- Keeps chips and iron dust from getting under the adjusting strip of a drilling head's slide, at each end of that strip.
- The space to close lies between two parallel faces 7.8 mm apart: the arm's oiled way, which slides past, and the head.
- Along the way there are 5 mm between the strip's end and the side of the head.
- The strip beside it is 22 mm wide, with edges at 55 degrees to its faces.
- Movement: 380 mm each way, by hand. It must add little drag and must not scratch the way.
- At the outer end of this movement the side of the head stands 18 mm past the end of the way, whose edge is not bevelled.
- Oil is always present.
- No load but its own squeeze.
- Two per machine, 400 a year.

A wiper that touches a scraped way has to be soft and hold oil, so I use felt. It wipes the dust off and leaves a film behind.

To keep touching both faces it must be thicker than the gap. I make it 8.7 mm for a gap of 7.8 mm, so it is squeezed by 0.9 mm, about a tenth.

The outer pad does not keep touching all the time: in the last 18 mm of travel it runs off the end of the way, swells by up to 0.9 mm and leaves that end of the strip open to dust. On the way back a sharp edge of the way would catch the felt and push it off the strip's end. So I ask the arm's designer to bevel that edge before the pads are fitted, 1.5 mm deep and 3 mm long, over the full width that the pad wipes. This is 0.6 mm deeper than the felt can swell, so the slope presses it in again. It does not keep dust off the overhanging end of the strip, which has to be wiped before the head is drawn back.

The rest follows the strip beside it: 22 mm wide with the same 55 degree edges, so no corner of the strip's end is left open. It is 5 mm long along the way, which fills the space up to the head's side.

The outline is cut by laser from 5 mm felt sheet, so the sheet's thickness lies along the way and no die is needed. The pad is glued to the strip's end and travels with it.

CAD program (OpenSCAD, mm):

```openscad
// Way wiper. A felt pad on each end of the gib, squeezed between hook and way, keeps chips from under it.

$fn = 96;

WIPER_T = 5;
FELT_SQUEEZE = 0.9;
ARM_FRONT = -15;
WAY_Y = -35;
WAY_ANGLE = 55;
WAY_DEPTH = ARM_FRONT - WAY_Y;
GIB_T = 9;
GIB_GAP = 0.5;  // over the gib, for setting it

GIB_NORMAL = [0, cos(WAY_ANGLE), sin(WAY_ANGLE)];

// its section, square to its faces
GIB_W = (WAY_DEPTH - 2) / GIB_NORMAL.z;
GIB_THICK = GIB_T * GIB_NORMAL.z;
GIB_SKEW = GIB_T * GIB_NORMAL.y;

// The gib's section, grown by so much at its back and its face.
module gib_section(back = 0, face = 0) {
    half = GIB_W / 2;
    lean = GIB_SKEW / GIB_THICK;
    low = -GIB_THICK - face;
    polygon([
        [-half - back * lean, back],
        [-half - low * lean, low],
        [half - low * lean, low],
        [half - back * lean, back]
    ]);
}

module wiper() {
    rotate([90, 0, 90])
        linear_extrude(height = WIPER_T)
            gib_section(GIB_GAP * GIB_NORMAL.z + FELT_SQUEEZE / 2, FELT_SQUEEZE / 2);
}

wiper();
```
